This part ties together the base of a 61 kg serving robot and must pass a skirt opening of 486 x 424 mm, corner radius 122. From the axle's middle (x across, y back, mm) it takes M6 screws for drive seats (±91 and ±108, ±48) and pillars (±155, ±105); M5 for front casters (±135, −160; pattern 54 x 26), scanner stand (±56, −168±18), battery clip (0, −77), straps (±75, −40 and 72), battery foot (±40, 168), dock block (±37, 193) and hem brackets (pairs 14 apart about ±85, ±188 and, turned 15 degrees, ±216, ±115); M4 for a charging unit (120, 160±23); and passes M8 for mast feet (±104, −89 and 95) and rear beam (±92 and ±152, 135). Scanner screws at (±18, −168±18) are tightened through it. Wheels of 170 mm fill x 175 to 225, slides of 44 x 126 at x ±145 move through it, and motor leads rise at x ±90. In a hard stop the front casters push up with 360 N; 300 a year.

Nearly everything here is a screw position, so a flat plate, laser-cut and then drilled and tapped in a jig, does the job without a weld. I take 6061-T6 aluminium, 8 mm thick. That gives an M6 thread 1.3 diameters of depth without nuts.

The outline is 466 x 404 mm, 10 mm inside the skirt's opening all round. Each side is notched in three steps. The wheel gets 7 mm at front and back, and the slide 3 mm at its ends and its inner side. A last step, 54 mm long, reaches in to x = 79 for the motor's lead.

The plate is narrowest there, 158 mm between the two steps. If the casters' whole 360 N bends it over 160 mm, the stress is 360 x 160 / (158 x 8²/6) = 34 MPa, far below what the alloy bears. The notch corners are rounded to 4 mm.

The holes under the scanner are 10 mm, so a key can reach its screws from below.

The part in FreeCAD (millimetres):

```python
"""Bottom plate."""

import FreeCAD as App
import Part
from FreeCAD import Vector

AXLE_Y = -20
PLATE = (466, 404, 112)
PLATE_T = 8
WHEEL_NOTCH, BRACKET_NOTCH = (170, 184), (120, 132)  # where each begins, and its length
GUIDE_X = 145
GUIDE_Y = 48
SEAT_NOTCH = (-66, 54, 7)  # where it begins, from the slide's middle, and its width; the motor's lead stays 7 clear of it. The last value is the drive seat's corner radius, not used here
SEAT_SCREWS = [(x, y) for x in (-37, -54) for y in (-GUIDE_Y, GUIDE_Y)]
FRONT_CASTERS = [(135, -160), (-135, -160)]
BEAM_SCREWS = [(side * x, 135) for side in (1, -1) for x in (92, 152)]
CASTER_HOLES = [(x, y) for x in (-27, 27) for y in (-13, 13)]
BATTERY, BATTERY_Y = (110, 200, 105), 40  # with the dock block and its own foot unscrewed from above, it slides out to the back
BATTERY_SCREWS = [(-40, 128), (40, 128)]
BAY_PLAY = 2
CLIP_SCREW = 15
CLIP_AT = (0, BATTERY_Y - BATTERY[1] / 2 - BAY_PLAY, -90)
STRAP_YS = (-40, 72)
STRAP_SCREW = 75
LIDAR_Y = -168
LIDAR_HOLES = [(x, y) for x in (-18, 18) for y in (-18, 18)]
KEY_WAY = 10
STAND_SCREWS = [(x, y) for x in (-56, 56) for y in (-18, 18)]
DOCK_FACE = 229
DOCK_SCREWS = [(-37, -36), (37, -36)]
HEM_SIDE_TURN = 15
HEM_END_X = 85
HEM_PLATE_SCREWS = [(PLATE[2] - 14, y) for y in (-7, 7)]
QUARTERS = [(sx, sy) for sx in (1, -1) for sy in (1, -1)]
HEM_GUIDES = [(sx * x, sy * (PLATE[1] / 2 - PLATE[2]), sy * (90 - sx * (90 - turn))) for x, turn in ((PLATE[0] / 2 - PLATE[2], HEM_SIDE_TURN), (HEM_END_X, 90)) for sx, sy in QUARTERS]
PILLARS = [(x, y) for x in (-155, 155) for y in (-105, 105)]
GUARD = ((120, 160), (32, 34, 22), [(0, -23), (0, 23)], [(0, -10), (-9, 10), (9, 10)])  # the charging unit: place, case, holes in its foot, sockets on top
MAST_Y = -17
POST_TOP_AT = (40, 28)
POST_SPLAY = 64
POST_FEET = [(sx * (POST_TOP_AT[0] + POST_SPLAY), MAST_Y - AXLE_Y + sy * (POST_TOP_AT[1] + POST_SPLAY)) for sx, sy in QUARTERS]
CLEAR = {3: 3.4, 4: 4.5, 5: 5.5, 6: 6.6, 8: 9}  # ISO 273, medium


def bore(piece, spots, d):
    """Holes along z, right through the piece."""
    return piece.cut([Part.makeCylinder(d / 2, 3000, Vector(x, y, -1500)) for x, y in spots])


def spread(places, spots):
    """Every spot at every place (x, y) or (x, y, turn), in plan."""
    spread_spots = []
    for place in places:
        placement = App.Placement(Vector(place[0], place[1], 0), App.Rotation(Vector(0, 0, 1), sum(place[2:])))
        for x, y in spots:
            point = placement.multVec(Vector(x, y, 0))
            spread_spots.append((point.x, point.y))
    return spread_spots


def upright_edges(shape):
    """The edges that run through the plate's thickness."""
    return [e for e in shape.Edges if e.BoundBox.ZLength > PLATE_T / 2]


MODULES = [(GUIDE_X, 0, 0), (-GUIDE_X, 0, 180)]
FRONT_CASTER_SCREWS = spread(FRONT_CASTERS, CASTER_HOLES)
FOOT_SCREWS = spread([CLIP_AT], [(CLIP_SCREW, 0)]) + spread([(0, LIDAR_Y)], STAND_SCREWS)
BAY_GUIDE_HOLES = [(STRAP_SCREW, y) for y in STRAP_YS]
STRAP_SCREWS = [(side * x, y) for side in (1, -1) for x, y in BAY_GUIDE_HOLES]
PACK_SCREWS = spread([(0, BATTERY_Y)], BATTERY_SCREWS)
PLATE_M4 = spread([GUARD[0]], GUARD[2])
PLATE_M5 = FRONT_CASTER_SCREWS + FOOT_SCREWS + STRAP_SCREWS + PACK_SCREWS + spread(HEM_GUIDES, HEM_PLATE_SCREWS) + spread([(0, DOCK_FACE)], DOCK_SCREWS)
PLATE_M6 = spread(MODULES, SEAT_SCREWS) + PILLARS

plate = Part.makeBox(PLATE[0], PLATE[1], PLATE_T, Vector(-PLATE[0] / 2, -PLATE[1] / 2, 0))
plate = plate.makeFillet(PLATE[2], upright_edges(plate))
for start, length in (WHEEL_NOTCH, BRACKET_NOTCH, (GUIDE_X + SEAT_NOTCH[0], SEAT_NOTCH[1])):
    for x in (start, -start - 100):
        plate = plate.cut(Part.makeBox(100, length, PLATE_T, Vector(x, -length / 2, 0)))
plate = plate.removeSplitter()
plate = plate.makeFillet(4, [e for e in upright_edges(plate) if abs(e.CenterOfMass.y) < WHEEL_NOTCH[1] / 2 + 1])
plate = bore(plate, POST_FEET + BEAM_SCREWS, CLEAR[8])
plate = bore(plate, spread([(0, LIDAR_Y)], LIDAR_HOLES), KEY_WAY)
plate = bore(plate, PLATE_M4, 4)
plate = bore(plate, PLATE_M5, 5)
plate = bore(plate, PLATE_M6, 6)

result = plate
Part.show(result)
```
